- Guides the top of a sliding grip under a hoist's handle. Datum: the underside of the handle's shell, z up; angles about the axis.
- Shell: floor 3 mm thick with a Ø43.4 hole, and three M3 screws from above on a 50 circle at 60°, 180° and 300°.
- A Ø16 rod passes through the middle. Round it a Ø19.5 spring pushes up against the collar at z = −5.
- Grip: Ø40, its top at z = −11 at rest. It moves 6 mm each way, and the collar is its upper stop.
- Two Ø5 steel pins stand in the grip, 15.5 mm out at 30° and 210°; a twist of the hand must reach the handle through them.
- A potentiometer with an M8 nose, 15.5 mm out at 120°, feels the grip.
- An M4 light sensor, 24.6 mm out at 0°, looks down at the hand. It goes in from above, through a Ø7 hole in the shell's floor.
- 120 a year.

The steel pins slide in this part at every lift, without grease, so I make it of acetal. It is round but for its holes, and 120 a year are quickly turned from rod.

A Ø43 spigot centres it in the shell. Below, a Ø40.5 bore takes the grip with 0.25 mm a side and hides its edge from fingers. The roof between them is 7.5 mm thick, with its underside at z = −5: exactly 6 mm above the resting grip, so it is both the spring's seat and the stop.

The roof carries the M8 thread for the potentiometer and two 5.5 mm holes for the pins. At 15.5 mm out, the M8 clears the spring by 1.75 mm.

The outside is Ø58. That leaves a wall of 8.75 mm round the grip, thick enough for the three M3 threads and for the sensor's M4, which runs its full length down to the foot.

CAD program (FreeCAD, mm):

```python
"""Collar. The underside of the handle's shell, z = 0 in the brief, lies at z = -127 here."""

import math
import FreeCAD as App
import Part
from FreeCAD import Vector

BLIND = {3: 12, 4: 12, 5: 17, 6: 16, 8: 26, 10: 24}  # depth of a tapped blind hole
SHELL_WALL = 3
CHIN_Z = -127
COLLAR_D, COLLAR_FOOT, COLLAR_ROOF, COLLAR_SPIGOT, COLLAR_CIRCLE, POT_R, SENSOR_R = 58, -152, -132, 43, 50, 15.5, 24.6
POT_THREAD = 8
SENSOR_THREAD = 4
GRIP_D = 40
GRIP_PIN_HOLE = 5.5


def on_circle(diameter, angles):
    return [(diameter / 2 * math.cos(math.radians(a)), diameter / 2 * math.sin(math.radians(a))) for a in angles]


def spaced(count, start=0):
    return [start + 360 * k / count for k in range(count)]


def chamfered(profile):
    """The corners of a turned profile; a third number breaks that corner by so much."""
    points = []
    for before, here, after in zip(profile[-1:] + profile[:-1], profile, profile[1:] + profile[:1]):
        for other in (before, after) if len(here) == 3 else ():
            share = here[2] / math.dist(here[:2], other[:2])
            points.append(tuple(h + (o - h) * share for h, o in zip(here[:2], other[:2])))
        if len(here) == 2:
            points.append(here)
    return points


def half_section(profile):
    """A face of (radius, z) corners, to revolve about Z."""
    points = [Vector(r, 0, z) for r, z in chamfered(profile)]
    return Part.Face(Part.makePolygon(points + points[:1]))


DOWN = Vector(0, 0, -1)
COLLAR_SCREWS = on_circle(COLLAR_CIRCLE, spaced(3, 60))
POT_AT, SENSOR_AT, GRIP_PINS = on_circle(2 * POT_R, [120])[0], (SENSOR_R, 0), on_circle(2 * POT_R, spaced(2, 30))
COLLAR_TOP, COLLAR_BORE = CHIN_Z + SHELL_WALL - 0.5, 16.5
COLLAR_PROFILE = [(GRIP_D / 2 + 0.25, COLLAR_FOOT, 0.5), (COLLAR_D / 2, COLLAR_FOOT, 1.5), (COLLAR_D / 2, CHIN_Z, 0.3), (COLLAR_SPIGOT / 2, CHIN_Z),
                  (COLLAR_SPIGOT / 2, COLLAR_TOP, 0.5),
                  (COLLAR_BORE / 2, COLLAR_TOP, 0.5), (COLLAR_BORE / 2, COLLAR_ROOF), (GRIP_D / 2 + 0.25, COLLAR_ROOF)]

collar = half_section(COLLAR_PROFILE).revolve(Vector(0, 0, 0), Vector(0, 0, 1), 360)
holes = [Part.makeCylinder(3 / 2, BLIND[3], Vector(x, y, CHIN_Z), DOWN) for x, y in COLLAR_SCREWS]
holes.append(Part.makeCylinder(POT_THREAD / 2, COLLAR_TOP - COLLAR_ROOF, Vector(*POT_AT, COLLAR_TOP), DOWN))
holes += [Part.makeCylinder(GRIP_PIN_HOLE / 2, COLLAR_TOP - COLLAR_ROOF, Vector(x, y, COLLAR_TOP), DOWN) for x, y in GRIP_PINS]
holes.append(Part.makeCylinder(SENSOR_THREAD / 2, CHIN_Z - COLLAR_FOOT, Vector(*SENSOR_AT, CHIN_Z), DOWN))

result = collar.cut(holes)
Part.show(result)
```
